A servo motor turns a robot's forearm through a toothed belt. This part carries the belt on the motor's shaft.

- Measured from the motor's flange face: shaft 14 mm thick and 30 mm long, with a 5 mm key from 12 to 28 mm; a mounting plate fills the first 6.4 mm; the belt's middle runs at 21 mm.
- Belt: round-tooth HTD, 5 mm pitch, 9 mm wide.
- The driven pulley has 30 teeth, 55 mm away, and turns at the same speed. It guides the belt only on the side away from the motor. The belt's back stands 25 mm round its centre.
- Torque 0.64 N m rated, 2 N m peak, reversing, at 3000 rpm.
- Dry, closed housing.
- The part must slide off when the motor is changed.

Number needed: 300 a year.

Equal speed means 30 teeth here too, 46.6 mm over the tips. At peak the belt pulls with 2 N m / 23.9 mm = 84 N, shared by about fifteen teeth, so 6061 aluminium is strong enough and keeps the inertia low.

The driven pulley guides one side of the belt, so this one has its flange on the other, toward the motor. It stands 3 mm above the teeth and passes the other pulley's belt with room to spare. The toothed face is 10.5 mm wide for a 9 mm belt.

A hub 7 mm long and 27 mm thick brings the piece back to within 1 mm of the plate. Its 6.5 mm wall takes an M4 set screw, a quarter turn from the keyway, that holds it endwise; the key takes the torque.

Turned from bar in one piece with its flange, it then needs only its grooves milled, the keyway broached and one hole tapped.

The belt's teeth have roots filleted to about 0.4 mm, and only 0.1 mm of play a side in the 3.2 mm grooves. Sharp edges between grooves and tips would cut about 0.1 mm into these roots, so the edges are rounded to 0.4 mm; the cutter that mills the grooves from the open end rounds them too.

CAD program (CadQuery, mm):

```python
"""Roll motor pulley. z = 0 is the hub's end, 7.25 mm from the motor's flange face; z points away from the motor."""

import math
import cadquery as cq

ROLL_TEETH = 30
BELT_PITCH = 5
BELT_LAND = 0.57
GROOVE_R, GROOVE_DEEP, GROOVE_EDGE = 1.6, 2.2, 0.4  # the rounded edge clears the roots of the belt's teeth
PULLEY_FACE, PULLEY_LIP, PULLEY_RIM, PULLEY_HUB, PULLEY_HUB_D = 10.5, 1.5, 3, 7, 27

MOTOR_SHAFT, MOTOR_KEY = 14, 5
KEYWAY = {3: (1.8, 1.4), 5: (3, 2.3), 6: (3.5, 2.8)}  # DIN 6885: depth in the shaft, in the hub
PULLEY_SET_SCREW = 4

pitch_r = ROLL_TEETH * BELT_PITCH / 2 / math.pi
tip = pitch_r - BELT_LAND
groove_centre = tip - GROOVE_DEEP + GROOVE_R
hole = MOTOR_SHAFT / 2
floor = PULLEY_HUB + PULLEY_LIP
end = floor + PULLEY_FACE

# A hub, one flange and the toothed face; the points are (r, z)
pulley = (
    cq.Workplane("XZ")
    .polyline([
        (tip, end),
        (tip, floor),
        (tip + PULLEY_RIM, floor),
        (tip + PULLEY_RIM, PULLEY_HUB),
        (PULLEY_HUB_D / 2, PULLEY_HUB),
        (PULLEY_HUB_D / 2, 0),
        (hole + 0.3, 0),
        (hole, 0.3),
        (hole, end - 0.3),
        (hole + 0.3, end),
    ])
    .close()
    .revolve(360, (0, 0, 0), (0, 1, 0))
)

grooves = (
    cq.Workplane("XY", origin=(0, 0, floor))
    .polarArray(groove_centre + PULLEY_RIM, 90, 360, ROLL_TEETH)
    .slot2D(2 * PULLEY_RIM + 2 * GROOVE_R, 2 * GROOVE_R)
    .extrude(PULLEY_FACE)
)
pulley = pulley.cut(grooves)

# A hub's keyway on +x
keyway = cq.Workplane("XY").box(hole + KEYWAY[MOTOR_KEY][1], MOTOR_KEY, end, centered=(False, True, False))
pulley = pulley.cut(keyway)

# The set screw, a quarter turn from the key
set_screw = (
    cq.Workplane("XZ", origin=(0, hole - 2, PULLEY_HUB / 2))
    .circle(PULLEY_SET_SCREW / 2)
    .extrude(-(PULLEY_HUB_D + 2))
)
pulley = pulley.cut(set_screw)

# Where the grooves meet the tips
result = (
    pulley.edges("|Z")
    .filter(lambda e: abs(math.hypot(e.Center().x, e.Center().y) - tip) < 0.01)
    .fillet(GROOVE_EDGE)
)
```
